Closing a 2 g RC servo from below, this cover also backs its motor and angle sensor; x and y start at the output axis, z at the cover's outer face. It meets a 16.2×8.2 mm case (0.8 mm corners, centre x -4) at z 4.2, whose lips, 0.27 mm thick and 0.5 mm long, run inside both long walls and the motor end; the 4 mm motor, glued into the case, ends at x -8.175, z 1.7, and the 6 mm sensor at x 0, z 7, where a thumb on the output pushes down with 20 N, past a board with its underside at z 3.4 and 1.2 mm side slots at x 0 from y ±2.25 outward. Screws of 0.9 mm reach down to z 1.2 at (3.15, ±3.15), another with a 1.6×0.55 mm head goes up at (-11.15, 3.15), and a 2.1×0.7 mm ribbon leaves at +x from z 1, under a tongue of the case that is 2.24 mm wide and comes down to z 1.7, behind a hood 3.8 mm wide; make 200,000 a year for dusty, damp use.

The thumb load settles this cover. Two pillars, 0.9 mm wide at the foot, rise from the floor through the board's slots to the back of the sensor. Each takes 10 N on about 0.35 mm², or 29 MPa, which nylon bears for a moment. They are joined to the side walls lower down and reach 0.04 mm past the sensor's back, so closing the case clamps the sensor. Their bevelled tips enter the case first and guide the cover on.

A 1 mm post backs the motor with the same squeeze while the nylon is dry, as drawn. In room air nylon grows by about 0.7 %: the 7.96 mm from the post to the motor's seat gains 0.056 mm, so the squeeze goes and 0.016 mm of play is left. The post is then only a stop behind the motor, which its glue holds. The sensor is just 2.6 mm deep and keeps 0.022 mm of its squeeze; it would lose the rest at 1.6 % growth. Four ledges stop 0.15 mm below the board, so it is trapped but not bent.

Injection-moulded PA6 fills the 0.6 mm walls. Rebates take the lips with a little clearance. The two screws from above form their threads in 0.7 mm pilots, along nearly 3 mm. The third has a recess 0.7 mm deep that hides its head, and the floor steps up over it. The lead's slot is open at the rim, so the ribbon is laid in and not threaded. The case's tongue then fills the slot above it, and the hood covers the joint.

CAD program (CadQuery, mm):

```python
"""Bottom cover."""

import math
import cadquery as cq

LENGTH, WIDTH, CORNER_R = 16.2, 8.2, 0.8
LEAD_END = WIDTH / 2
MOTOR_END = LEAD_END - LENGTH
MIDDLE = LEAD_END - LENGTH / 2
LOWER_SEAM = 4.2
TOWER_TOP = 16.9
DRAFT = 0.5
EDGE_R = 0.15
FOOT_R = 0.3
WALL = 0.6
INSIDE = WIDTH / 2 - WALL
FIT, SLIP = 0.03, 0.02  # FIT thins the lips and narrows the lead's slot; twice SLIP is the gap round the lips
CLEAR = 0.15  # the gap between faces that must not meet
NIP = 0.04  # by which the posts of the bottom cover press on motor and potentiometer
SLOT_W, SLOT_FLOOR = 2.3, 1.0
DECK_UNDER = 9.6
LIP_H, LIP_CLEAR = 0.5, 2.2  # dust lips at the lower seam, which end short of the corners
RIB_XS, RIB_W, RIB_OUT = (-5.3, 1.8), 0.7, 0.6  # ribs and ledges that trap the board
PILLAR_Y, PILLAR_W = 2.85, 0.9  # two posts behind the potentiometer
INNER_R = 0.3
MOUTH, FUNNEL = 0.15, 0.3  # lead-in where the wall is thin, and where there is room
POST_D = 1.0
SCREW_IN = 0.95
RECESS_R = 1.1
RECESS_DEPTH = 0.7
TOP_SCREW_L = 15
CLEARANCE_D, PILOT_D, PILOT_SPARE, SCREW_BOSS_R = 1.05, 0.7, 0.5, 1.1
SCREW_Y = WIDTH / 2 - SCREW_IN
TOP_SCREWS = [(LEAD_END - SCREW_IN, -SCREW_Y), (LEAD_END - SCREW_IN, SCREW_Y)]
BOTTOM_SCREW = (MOTOR_END + SCREW_IN, SCREW_Y)
TOP_SCREW_SEAT = TOWER_TOP - RECESS_DEPTH
FINE_MODULE = 0.15
MOTOR_PINION = 10
FIRST_WHEEL = 42
PINION_SHIFT = 0.5
PIN_X = -4.2
MOTOR_X = PIN_X - FINE_MODULE * ((MOTOR_PINION + FIRST_WHEEL) / 2 + PINION_SHIFT)
MOTOR_L = 8.0
MOTOR_FACE = 9.7
POT_H = 2.6
BOARD_T = 0.8
BOARD_Z = LOWER_SEAM - BOARD_T


def level(z):
    return cq.Workplane("XY", origin=(0, 0, z))


def corner(radius, z, height):
    """The corner of the case that lies within a radius of the bottom screw, carried out past the walls."""
    x, y = BOTTOM_SCREW
    return (
        level(z)
        .center(x - 1, y + 1)
        .rect(2 * radius + 2, 2 * radius + 2)
        .extrude(height)
        .edges("|Z")
        .fillet(radius)
    )


def room_outline():
    """The inside of the middle case and of the bottom cover, with its three screw bosses."""
    return (
        cq.Sketch()
        .push([(MIDDLE, 0)])
        .rect(LENGTH - 2 * WALL, 2 * INSIDE)
        .reset()
        .push([*TOP_SCREWS, BOTTOM_SCREW])
        .rect(2 * SCREW_BOSS_R, 2 * SCREW_BOSS_R, mode="s")
        .reset()
        .vertices("not (<X or >X or <Y or >Y)")
        .fillet(SCREW_BOSS_R)
        .reset()
        .vertices("<X or >X or <Y or >Y")
        .fillet(INNER_R)
        .reset()
    )


def lips(z, height, grow=0):
    """Three tongues on the inner half of the wall: both sides and the motor end."""
    depth = WALL / 2 - FIT + grow
    y = INSIDE + (depth - grow) / 2
    sides = (
        level(z)
        .pushPoints([(MIDDLE, y), (MIDDLE, -y)])
        .rect(LENGTH - 2 * LIP_CLEAR + 2 * grow, depth + grow)
        .extrude(height)
    )
    end = (
        level(z)
        .center(MOTOR_END + WALL - (depth - grow) / 2, 0)
        .rect(depth + grow, WIDTH - 2 * LIP_CLEAR + 2 * grow)
        .extrude(height)
    )
    return sides.union(end)


def pillar(width, reach, height):
    """A round-nosed finger, from the side toward the output axis."""
    return (
        level(WALL)
        .moveTo(width / 2, reach)
        .lineTo(width / 2, PILLAR_Y)
        .threePointArc((0, PILLAR_Y - width / 2), (-width / 2, PILLAR_Y))
        .lineTo(-width / 2, reach)
        .close()
        .extrude(height, taper=DRAFT)
    )


def make_bottom_cover():
    cover = (
        level(LOWER_SEAM)
        .placeSketch(
            cq.Sketch().push([(MIDDLE, 0)]).rect(LENGTH, WIDTH).reset().vertices().fillet(CORNER_R).reset()
        )
        .extrude(-LOWER_SEAM, taper=DRAFT)
        .faces("<Z")
        .edges()
        .fillet(FOOT_R)
    )
    # A drafted room with a rounded floor
    room = (
        level(LOWER_SEAM)
        .placeSketch(room_outline())
        .extrude(WALL - LOWER_SEAM, taper=DRAFT)
        .faces("<Z")
        .edges()
        .fillet(EDGE_R)
    )
    cover = cover.cut(room)

    # The floor steps up over the screw's recess
    step = corner(RECESS_R + WALL, WALL, RECESS_DEPTH).intersect(
        level(WALL).center(MIDDLE, 0).rect(LENGTH - WALL, WIDTH - WALL).extrude(RECESS_DEPTH)
    )
    cover = cover.union(step).cut(corner(RECESS_R, 0, RECESS_DEPTH))

    # Ledges under the board, and the post that keeps the motor in its sleeve
    ledges = (
        level(WALL)
        .pushPoints([(x, side * (INSIDE - RIB_OUT / 2 + EDGE_R / 2)) for x in RIB_XS for side in (-1, 1)])
        .rect(RIB_W, RIB_OUT + EDGE_R)
        .extrude(BOARD_Z - CLEAR - WALL, taper=DRAFT)
    )
    post = cq.Solid.makeCone(
        POST_D / 2, POST_D / 2 - FIT, MOTOR_FACE - MOTOR_L + NIP - WALL, pnt=cq.Vector(MOTOR_X, 0, WALL)
    )
    cover = cover.union(ledges).union(cq.Workplane(obj=post))

    # Two pillars clamp the potentiometer to the deck and take every push on the spline.
    # Their bevelled tips enter the middle case first and guide the cover onto its lips
    pillar_top = DECK_UNDER - POT_H + NIP
    clamp = pillar(PILLAR_W, INSIDE, pillar_top - WALL).faces(">Z").edges(">Y").chamfer(FUNNEL)
    root = pillar(PILLAR_W - 2 * SLIP, INSIDE + EDGE_R, LOWER_SEAM - LIP_H - CLEAR - WALL)
    for finger in (clamp, root):
        cover = cover.union(finger).union(finger.mirror("XZ"))

    # Rebates for the lips
    cover = cover.cut(lips(LOWER_SEAM, -LIP_H - CLEAR, 2 * SLIP))

    # Slot for the lead, with a funnel behind the hood for ribbon and tongue
    slot_top = SLOT_W / 2 - FIT
    slot_floor = slot_top - (LOWER_SEAM - SLOT_FLOOR) * math.tan(math.radians(DRAFT))
    funnel_top = SLOT_W / 2 + FUNNEL
    funnel_floor = funnel_top - 2 * FUNNEL / math.tan(math.radians(60))
    for z, low, high in (
        (SLOT_FLOOR, slot_floor, slot_top),
        (LOWER_SEAM - 2 * FUNNEL, funnel_floor, funnel_top),
    ):
        cover = cover.cut(
            cq.Workplane("YZ", origin=(LEAD_END - 2 * WALL, 0, 0))
            .polyline([(-low, z), (low, z), (high, LOWER_SEAM), (-high, LOWER_SEAM)])
            .close()
            .extrude(3 * WALL)
        )

    cover = cover.cut(
        level(RECESS_DEPTH).center(*BOTTOM_SCREW).circle(CLEARANCE_D / 2).extrude(LOWER_SEAM)
    )
    cover = cover.cut(
        level(LOWER_SEAM)
        .pushPoints(TOP_SCREWS)
        .circle(PILOT_D / 2)
        .extrude(-(LOWER_SEAM - TOP_SCREW_SEAT + TOP_SCREW_L + PILOT_SPARE))
    )
    for x, y in TOP_SCREWS:
        mouth = cq.Solid.makeCone(PILOT_D / 2, CLEARANCE_D / 2, MOUTH, pnt=cq.Vector(x, y, LOWER_SEAM - MOUTH))
        cover = cover.cut(cq.Workplane(obj=mouth))
    return cover


result = make_bottom_cover()
```
